The radio receiver of an off-road model car sits in an open box on the chassis. This part closes the box against splashes. Origin: 1.2 mm above the middle of the box's rim.

- The box measures 29.3 × 43.3 mm outside at the rim, with 4 mm corner radii and walls about 1.6 mm thick at the rim.
- Two screw towers, level with the rim, stand on the long centre line, 25 mm either side of the middle. Their pilots take M3 screws, up to 9 mm deep.
- A soft rubber sheet, 1.5 mm thick, covers the whole box. It has to be squeezed to 1.2 mm all round, however hard the screws are tightened.
- Fourteen 1 mm leads leave upward, side by side across the box, 12 mm from the middle. The sheet has a raised rubber block round them, 19 × 5 mm with round ends and 2 mm high, which needs firm support on all sides.
- Owners open it now and then.
- Quantity: 20,000 a year.

Two screws at the ends leave the long sides to seal by stiffness alone. A plain 2 mm plate would bow up in the middle and let the rubber go slack there. Ribs 10 mm high, standing over the box's walls, make the lid some fifty times stiffer along its length. They stop short of the corners, so water runs off instead of standing on top.

Under each screw a collar reaches 1.2 mm below the plate and lands on the tower. It sets the squeeze at 20%, less whatever the lid still bends, and further tightening doesn't add to it. The screw bosses are as tall as the ribs and joined to the end ones, which spreads the clamping force.

A 19 × 5 mm slot holds the rubber block round the leads.

The material is PA6-GF30, chosen for stiffness. With draft on ribs, bosses and holes, the lid comes out of a plain two-part injection mould.

CAD program (CadQuery, mm):

```python
"""Receiver lid. Ribs over the box's walls keep it flat on the gasket; water runs off between them at the corners.
z = 0 is the plate's underside, 1.2 mm above the box's rim."""

from math import radians, tan
import cadquery as cq

DRAFT = 1
CLEAR = 3.2
BOSS = 7.5
BORE_DRAFT = 0.55
SIDES = (1, -1)
BOX = (30, 44, 20)
LID_SCREW_Y = 25
LID_T = 2
LID_RIB = 10
LID_GAP = 1.2
LEAD_Y = -12
LEAD_SLOT = (19, 5)

u, v, top = BOX[0] / 2 - 1.2, BOX[1] / 2 - 1.2, LID_T + LID_RIB
screws = [(0, s * LID_SCREW_Y) for s in SIDES]

lid = (
    cq.Workplane("XY")
    .box(BOX[0], BOX[1], LID_T, centered=(True, True, False))
    .edges("|Z")
    .fillet(4)
)
ears = cq.Workplane("XY").slot2D(2 * LID_SCREW_Y + BOSS, BOSS, 90).extrude(LID_T)
lead = cq.Workplane("XY").center(0, LEAD_Y).slot2D(*LEAD_SLOT).extrude(LID_T)
lid = lid.union(ears).cut(lead)

ribs = cq.Workplane("XY", origin=(0, 0, LID_T))
side_ribs = (
    ribs.pushPoints([(s * u, 0) for s in SIDES])
    .slot2D(2 * (v - 2) + LID_T, LID_T, 90)
    .extrude(LID_RIB, taper=DRAFT)
)
end_ribs = (
    ribs.pushPoints([(0, s * v) for s in SIDES])
    .slot2D(2 * (u - 3.5) + LID_T, LID_T)
    .extrude(LID_RIB, taper=DRAFT)
)
bosses = ribs.pushPoints(screws).circle(BOSS / 2).extrude(LID_RIB, taper=DRAFT)
# collars limit the gasket's squeeze
collars = cq.Workplane("XY").pushPoints(screws).circle(5.6 / 2).extrude(-LID_GAP)
lid = lid.union(side_ribs).union(end_ribs).union(bosses).union(collars)

bore_r, depth = (CLEAR + 0.25) / 2, top + LID_GAP
for x, y in screws:
    bore = cq.Solid.makeCone(
        bore_r,
        bore_r - depth * tan(radians(BORE_DRAFT)),
        depth,
        cq.Vector(x, y, top),
        cq.Vector(0, 0, -1),
    )
    lid = lid.cut(cq.Workplane(obj=bore))

result = lid
```
